A shelf with two dosing pumps, about 5 kg in all, stands on four of these above an aluminium base plate. The shelf's underside must be 230 mm above the base. The four stand in a rectangle of 130 × 105 mm. Base and shelf each have a seat 1 mm deep, which will be bored to fit the part, and an M6 screw that reaches 13.5 mm beyond the seat's floor. Leaks and alcohol run down them, they are in full view, and someone may lean on the shelf sideways with 50 N. At four a machine, the shop makes 800 a year.

Bright round bar of 304 is already straight, smooth and proof against the liquids, so I only saw it off, face both ends square and to length, chamfer, drill and tap them, and polish it. The saw alone won't do: an end that is 0.1 mm out of square across its 12 mm leans the post by 2 mm at the top. The length is 232 mm: 230 between the plates and 1 mm in each seat. The seats centre the post, so its screw only has to clamp.

A diameter of 12 mm leaves 3 mm of wall round an M6 thread. A sideways push of 50 N gives each post 12.5 N, and with both ends held that is 12.5 × 115 = 1,440 N mm at the ends. In the drilled section this makes 9 MPa. The shelf moves by less than 0.1 mm.

The threads are 15 mm deep, so a screw that enters 13.5 mm clamps before it reaches the bottom. A 0.5 mm chamfer at each end leads the post into its seat.

The part in build123d (millimetres):

```python
"""Pump post."""

from build123d import *

UP = (0, 0, 1)
DOWN = (0, 0, -1)
RIGHT = (1, 0, 0)
BACK = (0, 1, 0)
ORIGIN = (0, 0, 0)
CUT = Mode.SUBTRACT
PITCH = {3: 0.5, 4: 0.7, 5: 0.8, 6: 1}
EDGE = 0.5  # broken edges and lead-ins
POST_D = 12
POST_THREAD = 15
POST_SEAT = 1
STAND_POST = 230


def spot(point, way=UP, x=None):
    return Plane(origin=point, x_dir=x or (BACK if way[0] else RIGHT), z_dir=way).location


def spots(way, points, *frames, x=None):
    return [frame * spot(p, way, x) for frame in frames or [Pos()] for p in points]


def boss(d, height, way=UP, points=(ORIGIN,)):
    with Locations(*spots(way, points)):
        Cylinder(d / 2, height, align=(Align.CENTER, Align.CENTER, Align.MIN))


def hole(d, depth, way=UP, points=(ORIGIN,), lead=0):
    with Locations(*spots(way, points)):
        Cylinder(d / 2, depth, align=(Align.CENTER, Align.CENTER, Align.MAX), mode=CUT)
        if lead:
            Cone(d / 2, d / 2 + lead, lead, align=(Align.CENTER, Align.CENTER, Align.MAX), mode=CUT)


def tapped(m, depth, way, points):
    """A blind thread; its core is drilled three pitches deeper."""
    hole(m, depth, way, points)
    hole(m - PITCH[m], depth + 3 * PITCH[m], way, points)


length = STAND_POST + 2 * POST_SEAT

with BuildPart() as bar:
    boss(POST_D, length)
    chamfer(bar.edges().filter_by(GeomType.CIRCLE), EDGE)
    tapped(6, POST_THREAD, DOWN, [ORIGIN])
    tapped(6, POST_THREAD, UP, [(0, 0, length)])

result = bar.part
```
